- Carries the magnet ring of a drone's outrunner motor and drives the propeller hub.
- Datum: the face on which the hub sits; depths are measured down from it.
- Hub: two M4 screws, 12.5 mm either side of the axis.
- Shaft: 13.0 mm seat, with a 15 mm head that rests on the hub face.
- Magnet ring: bonded on, bore 84.6 mm, outside 87 mm, upper edge at 9 mm.
- Upper bearing: top at 13 mm, with a spring washer 0.9 mm high on its inner ring.
- Keep clear: the bearing post, 30 mm across with a 24 mm bore above the bearing, top at 11 mm; the windings, between radii of 29 and 38 mm, top at 8 mm; the stator's core, 81 mm across, and the magnets round it, top at 12 mm.
- Load: 7.6 N m, 150 N of upward pull, up to 4,800 rpm.
- The windings need cooling air. Rain and spray get in; the base drains.
- 8,000 a year.

Magnets, shaft and hub must run true to each other at 4,800 rpm. The bell is die-cast in A380, and its shaft bore and magnet spigot are then turned in one chucking. The hub's face is turned next, with the bell located by that spigot.

The bore is 0.036 mm under the shaft's size, for a press fit. Upward pull goes into the shaft's head, so the press needn't hold it alone. A narrow neck reaches down to the spring washer.

Round the shaft the metal is 7 mm thick, which gives the two M4 threads their length. Further out the roof thins to about 2.8 mm and slopes down to the rim, staying more than 2 mm above the windings. The ring sits on a spigot 2 mm long and butts against the rim.

Eighteen vents of nearly 5 mm let air in over the windings, with low fins between them.

The part in build123d (millimetres):

```python
"""Bell. z points up along the motor's axis, and the face on which the hub sits is at z = 49."""

from math import dist, radians, tan
from build123d import *

DRAFT = 1
PRELOAD_GAP = 0.9
BEARING_W = 6
BEARING_ZS = (3, 30)
BELL_VENT_R, BELL_VENT_D = 27, 5
BELL_R = 43.5
BELL_RIM = 40
BELL_TOP = 49
YOKE_R = 42.3
SHAFT_SEAT_D = 13
HUB_SCREW_Y = 12.5
Z = Vector(0, 0, 1)


def slope(angle):
    return tan(radians(angle))


def level(z):
    return Plane.XY.offset(z)


def rectangle(x0, x1, y0, y1):
    return [(x0, y0), (x1, y0), (x1, y1), (x0, y1)]


def sides(points):
    return list(zip(points, points[1:] + points[:1]))


def area(points):
    return sum(a[0] * b[1] - a[1] * b[0] for a, b in sides(points)) / 2


def inset(points, by):
    """The outline with all its sides moved inward."""
    hand = 1 if area(points) > 0 else -1
    normals = [(hand * (a[1] - b[1]) / dist(a, b), hand * (b[0] - a[0]) / dist(a, b)) for a, b in sides(points)]
    return [tuple(p[k] + by * (m[k] + n[k]) / (1 + m[0] * n[0] + m[1] * n[1]) for k in (0, 1))
            for p, m, n in zip(points, normals[-1:] + normals, normals)]


def wire(plane, points, height=0):
    return Wire.make_polygon([plane.from_local_coords((x, y, height)) for x, y in points])


def prism(plane, points, depth, draft=DRAFT):
    """An outline extruded from a plane, narrowing by the draft as it goes."""
    if not draft:
        return Solid.extrude(Face(wire(plane, points)), plane.z_dir * depth)
    return Solid.make_loft([wire(plane, points), wire(plane, inset(points, abs(depth) * slope(draft)), depth)], ruled=True)


def peg(at, way, d, length, draft=0):
    """A boss or a hole from a point along a way, narrowing by the draft."""
    plane = Plane(tuple(at), z_dir=tuple(way))
    return Solid.make_cone(d / 2, d / 2 - length * slope(draft), length, plane) if draft else Solid.make_cylinder(d / 2, length, plane)


def section(points, plane=Plane.XZ):
    with BuildSketch(plane) as sketch:
        Polygon(*(points if area(points) > 0 else points[::-1]), align=None)
    return sketch.sketch


def cut(*shapes):
    add(list(shapes), mode=Mode.SUBTRACT)


BEARING_TOP = BEARING_ZS[1] + BEARING_W
BELL_FOOT, BELL_SEAT, BELL_HUB_R, BELL_FACE_R, BELL_BORE_R, BELL_SPIGOT_R = BEARING_TOP + PRELOAD_GAP, 42, 17, 19, SHAFT_SEAT_D / 2 - 0.018, YOKE_R - 0.02
BELL_UNDER = [(8.5, BELL_FOOT), (8.7, BELL_SEAT), (BELL_HUB_R, BELL_SEAT), (BELL_HUB_R + 1, 46), (39, 43), (39.5, BELL_RIM - 2)]
BELL_CROWN = [(BELL_R - 0.05, 41.5), (42.5, 42), (42.4, 44), (41.7, 45.1), (40.4, 45.7), (BELL_FACE_R + 1, BELL_TOP - 0.5)]
BELL_PROFILE = [(BELL_BORE_R, BELL_FOOT), *BELL_UNDER, (BELL_SPIGOT_R, BELL_RIM - 2), (BELL_SPIGOT_R, BELL_RIM), (BELL_R, BELL_RIM), *BELL_CROWN, (BELL_FACE_R, BELL_TOP),
                (BELL_BORE_R + 0.4, BELL_TOP), (BELL_BORE_R, BELL_TOP - 0.4)]


def bell_fins():
    return [Rot(0, 0, a) * prism(level(46), rectangle(22, 31, -1, 1), 2.6, 5) for a in range(10, 360, 20)]


def bell_vents():
    """Cooling air comes in between the fins and is flung out under the magnet ring."""
    return [Rot(0, 0, a) * peg((BELL_VENT_R, 0, BELL_TOP), -Z, BELL_VENT_D, 6, 3) for a in range(0, 360, 20)]


with BuildPart() as part:
    revolve(section(BELL_PROFILE), Axis.Z)
    add(bell_fins())
    cut(*bell_vents(), *(peg((0, k * HUB_SCREW_Y, 40), Z, 4, 10) for k in (-1, 1)))

result = part.part
```
